A hand-cranked screw that moves a breaker truck runs in this part, which passes its thrust, up to 9 kN either way, to a flange plate on the front of a cross-beam. Measured rearward from the beam's front face, the flange fills -8 to 0 and has a 46.2 mm hole; a 32 mm locknut, tightened from the front with a socket, fills 4 to 14; needle thrust bearings, 35 mm outside, fill 14 to 21.5 and 46.5 to 54, with a bronze bush 20 mm inside, 26 mm outside and 20 mm long between them; and the truck's flat stop plate, which has a 32 mm hole, must be halted at 58. The part passes through a 54 mm hole in a plate at 3 to 11, oil is dripped in from above at 14 and 42, and 1,000 a year are needed for dusty indoor use.

The part has to hold a bush between two thrust bearings, carry 9 kN into the flange and stop the truck. It is turned from S235, which welds well to the flange. A 46 mm spigot fills the flange's hole, and the 50 mm body behind it forms a shoulder that takes forward thrust at 9,000 / 287 mm2 = 31 MPa.

A 25 mm web between two 40 mm bores carries both bearings. The bush is pressed in from the rear against a 3 mm lip and ends 2 mm inside the web's face, so it cannot touch the bearing washer. The 40 mm bore leaves the bearings 2.5 mm all round and the locknut 4 mm for its socket.

The rear rim, 50 mm outside and 40 mm inside, meets the stop plate at 9,000 / 707 mm2 = 13 MPa. Two 5 mm holes in the top, at 14 and 42 mm, lead oil to the front bearing and the bush.

The part in build123d (millimetres):

```python
"""Sleeve. Holds the bush between two thrust bearings; its rear end stops the truck.

z runs rearward from the beam's front face; -y is up.
"""

from build123d import *

THICK = 8
LEAD_IN = 0.8
OIL_YS, OIL_D = (14, 42), 5
SQUARE_END = 4
LOCKNUT_H = 10
RACE_H = 2.75
NEEDLES_H = 2
THRUST_H = 2 * RACE_H + NEEDLES_H
BUSH_D = 26
WEB_L = 25
BUSH_LIP = 3
BUSH_LIP_D = 22
WEB_Y = SQUARE_END + LOCKNUT_H + THRUST_H
BUSH_Y = WEB_Y + BUSH_LIP
SLEEVE_D = 50
SLEEVE_SPIGOT = 46
SLEEVE_BORE = 40
SLEEVE_END = 58
FLANGE_T = THICK
UP = (Align.CENTER, Align.CENTER, Align.MIN)


def barrel(d, start, end, mode=Mode.ADD):
    """A length of one diameter along z."""
    with Locations((0, 0, start)):
        Cylinder(d / 2, end - start, align=UP, mode=mode)


with BuildPart() as sleeve:
    barrel(SLEEVE_SPIGOT, -FLANGE_T, 0)
    barrel(SLEEVE_D, 0, SLEEVE_END)
    barrel(SLEEVE_BORE, -FLANGE_T, WEB_Y, Mode.SUBTRACT)
    barrel(BUSH_LIP_D, WEB_Y, BUSH_Y, Mode.SUBTRACT)
    barrel(SLEEVE_BORE, WEB_Y + WEB_L, SLEEVE_END, Mode.SUBTRACT)
    with Locations((0, 0, WEB_Y + WEB_L)):
        CounterSinkHole(BUSH_D / 2, BUSH_D / 2 + LEAD_IN, WEB_L - BUSH_LIP, 90)
    with BuildSketch(Plane.XZ), Locations(*[(0, y) for y in OIL_YS]):
        Circle(OIL_D / 2)
    extrude(amount=SLEEVE_D, mode=Mode.SUBTRACT)

result = sleeve.part
```
